- Gear case of one mop drive under a floor robot; two in each robot, 120,000 a year.
- Datum: motor axis, x toward the output spindle, z = 0 on the case's inner floor, z up.
- Gears: first at x = 15, tip radius 12.4; second at x = 33.6, radius 15.4; spindle gear at x = 52.8, radius 15. Motor screw heads reach 11.3 mm from the motor axis.
- A carrier plate closes the case at z = 11, with screw holes at (18, ±18) and (72.1, 0).
- Gears turn on fixed 2 mm pins that start at z = −1.2. Worst push on the second pin's lower end: 40 N.
- Spindle: 10 mm journal in two 19 × 5 bearings at z = −5 to 0 and −11 to −6, with a 2 mm felt ring below.
- The spindle passes through a 24.5 mm hole in the robot's deck. The rest of the case stays above z = −3.5.
- An 8 N lift at the pad's rim, 64 mm out, tilts the spindle.
- Water and grit below, grease inside.

The tilting load sizes the bearing boss. 8 N at 64 mm make 512 N mm, which the two bearings share over 6 mm as 85 N each, or 0.9 MPa on their seats. Each bearing presses in from its own end, 0.08 mm tight, against a common 1 mm shoulder. The boss is 23 mm wide, so it passes the deck's hole with 0.75 mm all round, and the felt ring sits in its mouth.

The room is a band drawn tight round the gears, about 0.7 mm or more clear of their tips. Its wall is 1.8 mm and its floor 2 mm, which keeps the underside at z = −2.

The pins stand in blind, tight holes in short bosses, so no water enters there. With 40 N the second pin's seat sees 40 / (2 × 3) = 6.7 MPa. That suits glass-filled PA6. Three lugs outside the wall take the screws. Everything opens along z, as a simple two-part mould wants.

The model, in build123d:

```python
"""Mop case."""

import math
from functools import cache
from build123d import *

THIN = 1.8  # gear cases and inner walls
PLATE = 2  # covers and lids
DRAFT, LEAST_DRAFT = 1, 0.6  # degrees; the second on tall walls
LIGHT_PRESS = 0.02
FIRM_PRESS = 0.08
SMALL_PILOT = 1.75
SMALL_BOSS = 5.2
STAGES = (0.5, 12, 48), (0.6, 12, 50), (0.8, 12, 36)  # module, pinion, wheel
SPANS = [module * (small + large) / 2 for module, small, large in STAGES]
TRAIN = sum(SPANS)
GEAR_ROOMS = 12.7, 13.2, 16.2, 16.2  # free radius round motor, clusters and spindle
CASE_DEPTH = 11
PIN_D = 2
PIN_FOOT = -1.2
PIN_BOSS = (4, 1.8)
BEARING_D = 19
BEARING_BOSS = 23
BEARING_Z = (-5, -11)
FELT = 2
MOP_LUGS = (18, 18), (18, -18), (TRAIN + 19.3, 0)


def polar(r, angle, about=(0, 0)):
    return about[0] + r * math.cos(math.radians(angle)), about[1] + r * math.sin(math.radians(angle))


def disc(d, at=(0, 0)):
    with BuildSketch() as sketch:
        with Locations(at):
            Circle(d / 2)
    return sketch.sketch


def outline(*points, r=0):
    """A closed outline. A point with a third number is reached by an arc of that radius, clockwise if positive; r rounds all corners."""
    with BuildSketch() as sketch:
        with BuildLine():
            for start, end in zip(points, points[1:] + points[:1]):
                RadiusArc(start[:2], end[:2], end[2]) if len(end) == 3 else Line(start[:2], end)
        make_face()
        if r:
            fillet(sketch.vertices(), r)
    return sketch.sketch


def hull(*circles):
    """The outline of a band drawn tight round circles (x, y, radius)."""
    touching = [max(circles, key=lambda c: polar(c[0], k + 0.5)[0] + polar(c[1], k + 0.5)[1] + c[2]) for k in range(360)]
    order = [c for c, before in zip(touching, touching[-1:] + touching) if c != before]
    leaves = [math.degrees(math.atan2(b[1] - a[1], b[0] - a[0]) - math.acos((a[2] - b[2]) / math.dist(a[:2], b[:2]))) for a, b in zip(order, order[1:] + order[:1])]
    with BuildSketch() as sketch:
        with BuildLine():
            for k, (circle, after) in enumerate(zip(order, order[1:] + order[:1])):
                CenterArc(circle[:2], circle[2], leaves[k - 1], (leaves[k] - leaves[k - 1]) % 360)
                Line(polar(circle[2], leaves[k], circle), polar(after[2], leaves[k], after))
        make_face()
    return sketch.sketch


def slot(start, end, d):
    return hull((*start, d / 2), (*end, d / 2))


def drafted(sketches, z0, z1, draft=DRAFT):
    """The extrusions of sketches from z0 to z1, narrowing by their draft."""
    out = []
    for face in (face for sketch in (sketches if isinstance(sketches, list) else [sketches]) for face in sketch.faces()):
        solid = Solid.extrude(face.moved(Location((0, 0, z0))), (0, 0, z1 - z0))
        walls = [wall for wall in solid.faces() if abs(wall.normal_at().Z) < 0.5]
        out.append(solid.draft(walls, Plane((0, 0, z0), z_dir=(0, 0, z1 - z0)), draft) if draft else solid)
    return out


def corners(shape, way):
    """The sharp edges of a shape: its outside corners if way is 1, its inside corners if it is -1."""
    normals, found = {}, ShapeList()
    for face in shape.faces():
        for edge in face.edges():
            normal = face.normal_at(edge @ 0.5)
            if edge in normals and way * normal.cross(normals[edge]).dot(edge % 0.5) > 0.3:
                found.append(edge)
            normals[edge] = normal
    return found


def rounded(solid, mouth, outside, inside=0):
    """A solid with these radii on its outside and inside corners; the rim at the height of its mouth stays sharp."""
    for r, way in sorted(((outside, 1), (inside, -1)), reverse=True):
        edges = [edge for edge in corners(solid, way) if abs(edge.center().Z - mouth) > 0.01] if r else []
        solid = solid.solid().fillet(r, edges) if edges else solid
    return solid


def pad(sketches, z0, z1, draft=DRAFT):
    add(drafted(sketches, z0, z1, draft))


def pocket(sketches, z0, z1, draft=DRAFT):
    add(drafted(sketches, z0, z1, draft), mode=Mode.SUBTRACT)


def holes(points, d, z0, z1, draft=0):
    pocket([disc(d, at) for at in points], z0, z1, draft)


def pilots(points, d, mouth, end):
    """Cored holes for tapping screws; their draft brings them to d where the thread grips."""
    holes(points, d + 0.1, mouth, end, LEAST_DRAFT)


def bosses(points, d, z0, z1, draft=LEAST_DRAFT):
    pad([disc(d, at) for at in points], z0, z1, draft)


def feature(solid, mode):
    """Adds or cuts a solid at each active location."""
    return solid if mode == Mode.PRIVATE else add(solid, mode=mode)


def turned(*profile, mode=Mode.ADD):
    """A profile (r, z) revolved about z."""
    return feature(revolve(Plane.XZ * outline(*profile), Axis.Z, mode=Mode.PRIVATE), mode)


def lead_in(d, z, inward, size=0.4):
    """Chamfers the mouth of a bore at z; inward is 1 if the bore runs up from there."""
    turned((0, z), (d / 2 + size, z), (d / 2 - size, z + 2 * size * inward), (0, z + 2 * size * inward), mode=Mode.SUBTRACT)


STRAIGHT_TRAIN = [(sum(SPANS[:k]), 0) for k in range(4)]  # motor, two clusters, spindle


def gear_room(train, wall=0):
    return hull(*[(*at, r + wall) for at, r in zip(train, GEAR_ROOMS)])


def case_outline(train, lugs, d=SMALL_BOSS + 0.8):
    shape = gear_room(train, THIN)
    for lug in lugs:
        shape += slot(lug, min(train, key=lambda at: math.dist(at, lug)), d)
    return shape


def bearing_boss(at, seats):
    """A boss under the floor for bearings that go in from both ends against a shoulder, and a felt ring in its mouth."""
    end = (BEARING_Z[1] if seats == 2 else BEARING_Z[0] - 1) - FELT
    with Locations(at):
        bosses([(0, 0)], BEARING_BOSS, -1, end)
        holes([(0, 0)], BEARING_D - FIRM_PRESS, 0, BEARING_Z[0])
        holes([(0, 0)], BEARING_D - FIRM_PRESS, end, BEARING_Z[0] - 1)
        holes([(0, 0)], BEARING_D - 2.5, 0, end)
        lead_in(BEARING_D, 0, -1)
        lead_in(BEARING_D, end, 1)
    fillet([edge for edge in edges().filter_by(GeomType.CIRCLE) if (edge.arc_center - Vector(*at, -PLATE)).length < 0.01 and abs(2 * edge.radius - BEARING_BOSS) < 0.1], THIN / 2)


def gear_case(train, lugs, top, lug_d=SMALL_BOSS + 0.8):
    pad(case_outline(train, lugs, lug_d), top, -PLATE)
    add(rounded(drafted(gear_room(train), top, 0)[0], top, THIN / 2), mode=Mode.SUBTRACT)
    bosses([train[1]], 5.5, -1, 2.7)
    bosses([train[2]], PIN_BOSS[0], -1, PIN_BOSS[1])
    holes(train[1:3], PIN_D - LIGHT_PRESS, PIN_FOOT, 3)
    bearing_boss(train[3], 2)


@cache
def make_mop_case():
    with BuildPart() as case:
        gear_case(STRAIGHT_TRAIN, MOP_LUGS, CASE_DEPTH)
        pilots(MOP_LUGS, SMALL_PILOT, CASE_DEPTH, -PLATE + 1.2)
    return case.part


result = make_mop_case()
```
